- End piece of a bar that ties a robot's table to the next station. It spreads the bar's force onto a flat steel face.
- Datum: the middle of the bar's end. The bar is a hollow section, 50 x 40 mm outside, square to the face.
- The face takes two M10 bolts, 40 mm to each side of the datum, along the bar's 50 mm side. Their heads are 16 mm across and must stay reachable.
- At some places the face is a band only 70 mm high, centred on the bolts; at one it ends 15 mm to one side of them.
- Pull or push along the bar: 3.5 kN, when the arm brakes hard.
- Dusty hall, near the floor.
- Needed: 2,400 a year.

The bolts sit outside the bar, so this is a plate in bending. Each bolt takes half of 3.5 kN, 15 mm outside the bar's wall: 26 N m. A plate 60 mm wide and 8 mm thick sees 26,000 / (60 x 8² / 6) = 41 MPa there.

The outline is 110 x 60 mm. The 60 mm fits the 70 mm band, overhangs the narrowest place by 15 mm, and leaves 10 mm beside the bar for a weld fillet. Lengthwise, 7 mm remains between the bar and a bolt head, and 15 mm beyond each bolt's centre.

Laser-cut S235 welds readily to the bar and gets its 11 mm bolt holes in the same cut. There is also a 10 mm hole in the middle. The corners are rounded to 6 mm, since the plate sits at shin height. It is painted with the bar.

The model, in build123d:

```python
"""Tie plate."""

import math
from build123d import *

PITCH = {3: 0.5, 4: 0.7, 5: 0.8, 6: 1, 8: 1.25, 10: 1.5, 12: 1.75, 16: 2}
CLEAR = {3: 3.4, 4: 4.5, 5: 5.5, 6: 6.6, 8: 9, 10: 11, 16: 18}
UP = (Align.CENTER, Align.CENTER, Align.MIN)
ORIGIN, FLIP = Location(), Rot(180, 0, 0)


def spots(place, *points):
    return [place * Pos(*point) for point in points]


def lifted(places, z):
    return [place * Pos(0, 0, z) for place in places]


REAM_STOCK, DRILL_POINT = 0.3, 0.3  # on the diameter; its length as a share of the drill
TIE_PLATE = (110, 60, 8)
TIE_BOLTS = 80


def rounded_corners(points):
    """A closed outline as (start, middle, end) of each edge; middle is None on a straight. A third number at a corner is its chamfer, or its radius if negative."""
    turns = []
    for before, point, after in zip(points[-1:] + points, points, points[1:] + points[:1]):
        at, size = Vector(*point[:2]), point[2] if len(point) > 2 else 0
        a, b = (Vector(*before[:2]) - at).normalized(), (Vector(*after[:2]) - at).normalized()
        half = math.radians(a.get_angle(b)) / 2
        back = size if size >= 0 else -size / math.tan(half)
        turns.append((at + a * back, at + (a + b).normalized() * (size - size / math.sin(half)) if size < 0 else None, at + b * back))
    edges = [edge for turn, following in zip(turns, turns[1:] + turns[:1]) for edge in (turn, (turn[2], None, following[0]))]
    return [edge for edge in edges if (edge[0] - edge[2]).length > 1e-6]


def outline(points):
    face = Face(Wire([Edge.make_three_point_arc(a, m, b) if m else Edge.make_line(a, b) for a, m, b in rounded_corners(points)]))
    return face if face.normal_at().Z > 0 else -face


def oblong(w, h, r=0):
    return outline([(i * w / 2, j * h / 2, -r) for i, j in ((1, 1), (-1, 1), (-1, -1), (1, -1))])


def disc(d):
    return Face(Wire.make_circle(d / 2))


def pad(face, place, height, mode=Mode.ADD, taper=0):
    """Extrudes a sketch along the z of a place."""
    return extrude(face.moved(place), height, dir=Axis(place).direction, taper=taper, mode=mode)


def rod(places, d, z0, z1, mode=Mode.ADD):
    with Locations(*lifted(places, z0)):
        Cylinder(d / 2, z1 - z0, align=UP, mode=mode)


def thread_of(cut):
    return cut.d if isinstance(cut.d, tuple) else (cut.d, PITCH[cut.d])


def machine(*lists):
    """Cuts machined features into the part that is being built."""
    for cut in (cut for cuts in lists for cut in cuts):
        if cut.kind in ("face", "pocket"):
            for place in cut.places:
                pad(oblong(*cut.d), place, -cut.depth, Mode.SUBTRACT)
        elif cut.kind.startswith("tap"):
            d, pitch = thread_of(cut)
            rod(cut.places, d, -cut.depth - (cut.kind != "tap"), 1, Mode.SUBTRACT)
            if cut.kind == "tap":
                rod(cut.places, d - pitch, -cut.depth - 2 * pitch, 0, Mode.SUBTRACT)
        else:
            rod(cut.places, cut.d, -cut.depth, 0, Mode.SUBTRACT)
        if cut.point:
            drill = cut.d - REAM_STOCK
            with Locations(*(place * FLIP for place in lifted(cut.places, -cut.depth))):
                Cone(drill / 2, 0, DRILL_POINT * drill, align=UP, mode=Mode.SUBTRACT)
        if cut.lead:
            with Locations(*lifted(cut.places, -cut.lead)):
                Cone(cut.d / 2, cut.d / 2 + cut.lead, cut.lead, align=UP, mode=Mode.SUBTRACT)


def pierced(face, *holes):
    """A sketch less its holes: (diameter or sketch, places) each."""
    return face.cut(*((shape if isinstance(shape, Face) else disc(shape)).moved(place) for shape, places in holes for place in places)).faces()[0]


sketch = pierced(oblong(*TIE_PLATE[:2], 6), (CLEAR[10], spots(ORIGIN, (-TIE_BOLTS / 2, 0), (TIE_BOLTS / 2, 0))), (10, [ORIGIN]))
t = TIE_PLATE[2]
cuts = ()

with BuildPart() as sheet:
    pad(sketch, ORIGIN, t)
    machine(cuts)

result = sheet.part
```
